Three concentric shafts run through a robot's forearm to its wrist. This is the middle one, at up to 3,000 rpm and 29 N m.

Positions along the axis, forward from the rear face of its ball bearing:
- Bearing 30 × 55 × 13, at 0 to 13.
- Toothed pulley with a 30 mm bore, at −29 to 0, on a 6 × 4 × 20 key centred at −11; it must not slide off rearward. Its belt pulls at −18.5, on a radius of 38.2 mm.
- Coupling sleeve: a pressed seat of 33 mm at 619 to 639, then a spline of module 0.8 with 39 teeth, ending at 661. The sleeve's far end is supported near 740 and carries this shaft's front.
- Outer neighbour: a tube of 36 mm bore, from 13.5 to 617.5.
- Inner neighbour: a 20 mm shaft, right through.

One per robot, 1,500 a year.

Only the ring between 20 and 36 mm is free, so the part is a tube with 1 mm of clearance on each side: 34 mm outside, 22 mm inside. Drawn 42CrMo4 tube saves deep drilling; only the ends are turned, keyed and splined.

The thinnest place is under the keyway, where 1.5 mm of wall remains. Counted as a plain tube of 25 mm outside and 22 inside, it sees 24 MPa of shear at 29 N m. The belt bends it too: the torque takes 760 N, and with the belt's tension up to 1.5 times that pulls 17.5 mm behind the keyway's front end. That is 20 N m, or 33 MPa. Together they equal 52 MPa of tension, still low for 42CrMo4.

Between bearing and front support lie about 735 mm. A steel tube of this section first whirls near 9,000 rpm, three times its speed.

At the rear, 30 mm carries bearing and pulley against the 34 mm shoulder, and a circlip holds the pulley. At the front, a seat of 33.03 mm takes the coupling sleeve. A neck of 29.1 mm behind the spline gives the hob room to run out.

The part in CadQuery (millimetres):

```python
"""Middle tube. z runs forward from the elbow's axis; the brief's zero, the bearing's rear face, is at z = -132.

A4, A5 and A6 stand for the outer, middle and inner shaft.
"""

import math
import cadquery as cq

FOREARM_LENGTH = 1000
LEAD = 0.5
PRESSED = 0.012
SHAFT_CLIP = (28.6, 1.5)  # DIN 471: groove, thickness
CLIP_PLAY = 0.1
KEY_WIDTH, KEY_HEIGHT, KEY_LENGTH, KEY_SUNK = 6, 4, 20, 2.5
SPLINE_MODULE, SPLINE_TEETH, SPLINE_PLAY = 0.8, 39, 0.04
SPLINE_D = round(SPLINE_MODULE * (SPLINE_TEETH + 2), 1)
SPLINE_NECK, SPLINE_END, END_FLOAT = 9, 22, 1.5  # from a shoulder: the hob's run-out, and the shaft's end
MUFF_SEAT = (33, 20)
MUFF_FIT = 0.03
BEARING_WIDTH = 13
TUBE_BEARING = -97
A4_FACE = -455
ROLL_NOSE = (55, 80)
PULLEY_LONG = 29
PULLEY_KEY = 11
ROLL_HUB = 22  # behind it the A4 pulley holds the middle tube's bearing
TUBE_PULLEY = TUBE_BEARING - ROLL_HUB - BEARING_WIDTH  # from the elbow

PULLEY_BACK = TUBE_PULLEY - PULLEY_LONG
STAGGER = SPLINE_END + END_FLOAT
ARM_SHOULDER = FOREARM_LENGTH + A4_FACE - ROLL_NOSE[1] - END_FLOAT + STAGGER + MUFF_SEAT[1]
ARM_END = ARM_SHOULDER + SPLINE_END
MUFF_START = ARM_SHOULDER - MUFF_SEAT[1]
TUBE_START = PULLEY_BACK - 5
TUBE_SHOULDER = TUBE_BEARING - ROLL_HUB

SEAT_D = 30 + PRESSED
TUBE_D = 34
MUFF_D = MUFF_SEAT[0] + MUFF_FIT
BORE_D = 22
NECK_D = round(SPLINE_MODULE * (SPLINE_TEETH - 2.5) - 0.1, 1)
NECK_END = ARM_SHOULDER + SPLINE_NECK
CLIP_START = PULLEY_BACK - SHAFT_CLIP[1] - CLIP_PLAY


def polar(r, angle):
    return r * math.cos(math.radians(angle)), r * math.sin(math.radians(angle))


def gap_flank(module, teeth, backlash, count):
    """Points (radial, across) on one flank of an involute gap of 20 degrees, from the root to past the tip."""
    pitch, angle = module * teeth / 2, math.radians(20)
    base, root = pitch * math.cos(angle), pitch - 1.25 * module
    low, out = max(base, root), []
    for k in range(count):
        r = low + (pitch + 1.1 * module - low) * k / (count - 1)
        roll = math.acos(base / r)
        out.append((r, math.degrees((math.pi * module + 2 * backlash) / (4 * pitch) + math.tan(roll) - roll - math.tan(angle) + angle)))
    return [polar(root, out[0][1]), *[polar(r, a) for r, a in out]]


# (diameter, z) corners
outline = [
    (SEAT_D - 2 * LEAD, TUBE_START),
    (SEAT_D, TUBE_START + LEAD),
    (SEAT_D, CLIP_START),
    (SHAFT_CLIP[0], CLIP_START),
    (SHAFT_CLIP[0], PULLEY_BACK),
    (SEAT_D, PULLEY_BACK),
    (SEAT_D, TUBE_SHOULDER),
    (TUBE_D - 2 * LEAD, TUBE_SHOULDER),
    (TUBE_D, TUBE_SHOULDER + LEAD),
    (TUBE_D, MUFF_START),
    (MUFF_D, MUFF_START),
    (MUFF_D, ARM_SHOULDER),
    (NECK_D, ARM_SHOULDER),
    (NECK_D, NECK_END),
    (SPLINE_D, NECK_END),
    (SPLINE_D, ARM_END - LEAD),
    (SPLINE_D - 2 * LEAD, ARM_END),
    (BORE_D + 2 * LEAD, ARM_END),
    (BORE_D, ARM_END - LEAD),
    (BORE_D, TUBE_START + LEAD),
    (BORE_D + 2 * LEAD, TUBE_START),
]
tube = (
    cq.Workplane("XZ")
    .polyline([(d / 2, z) for d, z in outline])
    .close()
    .revolve(360, (0, 0, 0), (0, 1, 0))
)

keyway = (
    cq.Workplane("YZ", origin=(30 / 2 - KEY_SUNK, 0, TUBE_PULLEY - PULLEY_KEY))
    .slot2D(KEY_LENGTH, KEY_WIDTH, 90)
    .extrude(KEY_HEIGHT)
)

flank = gap_flank(SPLINE_MODULE, SPLINE_TEETH, SPLINE_PLAY, 7)
other = [(x, -y) for x, y in reversed(flank)]
gap = (
    cq.Workplane("XY", origin=(0, 0, NECK_END))
    .moveTo(*flank[0])
    .lineTo(*flank[1])
    .spline(flank[2:], includeCurrent=True)
    .lineTo(flank[-1][0] + 2, 0)
    .lineTo(*other[0])
    .spline(other[1:-1], includeCurrent=True)
    .lineTo(*other[-1])
    .close()
    .extrude(ARM_END - NECK_END)
)
gaps = (
    cq.Workplane("XY")
    .polarArray(0, 0, 360, SPLINE_TEETH)
    .eachpoint(lambda place: gap.val().moved(place))
)

result = tube.cut(keyway).cut(gaps)
```
